- Carries a soft tyre on the end of a driven axle, in the foot of a toy robot.
- Datum: the axle's end face; z inboard along the axle.
- Axle end: 2.6 mm, knurled, for 4.35 mm, with a 0.3 mm chamfer at the tip; then it steps up to 3 mm.
- The gear case's face is at z = 4.6 and stands still. The foot's shell is at z = −1.5.
- Tyre: rubbery, 5 mm wide, 26 mm outside; it is to sit on a 21 mm rim, stretched by 0.3 mm on the radius.
- The wheel's place along the axle must come out right without a gauge.
- Load: under 1 N of weight in play; up to 60 mN·m if one wheel alone is jammed. 159 rpm.
- Dust and hair from the floor.
- 400,000 a year, pressed on by hand tool.

Pressing the wheel home should also set its position. Its bore is therefore blind, with a 1 mm floor that bottoms on the axle's end. That puts the outer face at z = −1, 0.5 mm inside the shell.

It is moulded in ABS, which grips the knurl. The bore is 2.56 mm for a 2.6 mm seat, and 60 mN·m puts 60 / 1.28 = 47 N round it, spread over 3.7 mm of length: the 4.35 mm seat less the axle's 0.3 mm chamfer and the bore's 0.35 mm lead-in. That small lead-in starts the axle straight.

The hub stands 0.35 mm proud of the rim on the inboard side and ends 0.25 mm short of the gear case. If the axle floats, the small hub touches there and the tyre does not.

The rim is 21 mm across at its middle and 0.4 mm less at its edges. This crown keeps the stretched tyre from creeping off sideways. A 1.6 mm web joins hub and rim, so no section is thick enough to sink and pull the rim out of round.

The part in CadQuery (millimetres):

```python
"""Drive wheel. Its hub stands out along +Z, toward the gear case; the crowned rim keeps the tyre on.

Z = 0 is the middle of the rim's width, 1.5 mm inboard of the axle's end face.
"""

import cadquery as cq

TYRE_WIDE = 5
RIM_D = 21
WHEEL_FLOOR = 1
WHEEL_HUB = 0.35
WHEEL_SEAT_D = 2.6

r, w, seat = RIM_D / 2, TYRE_WIDE / 2, WHEEL_SEAT_D / 2 - 0.02

wheel = (
    cq.Workplane("XZ")
    .polyline([
        (0, -w), (2.8, -w), (2.9, -0.8), (r - 1.5, -0.8), (r - 1.4, -w), (r - 0.2, -w), (r, 0), (r - 0.2, w), (r - 1.4, w),
        (r - 1.5, 0.8), (2.9, 0.8), (2.8, w + WHEEL_HUB), (seat + 0.3, w + WHEEL_HUB), (seat, w), (seat, WHEEL_FLOOR - w),
        (0, WHEEL_FLOOR - w),
    ])
    .close()
    .revolve(360, (0, 0, 0), (0, 1, 0))
)

result = wheel
```
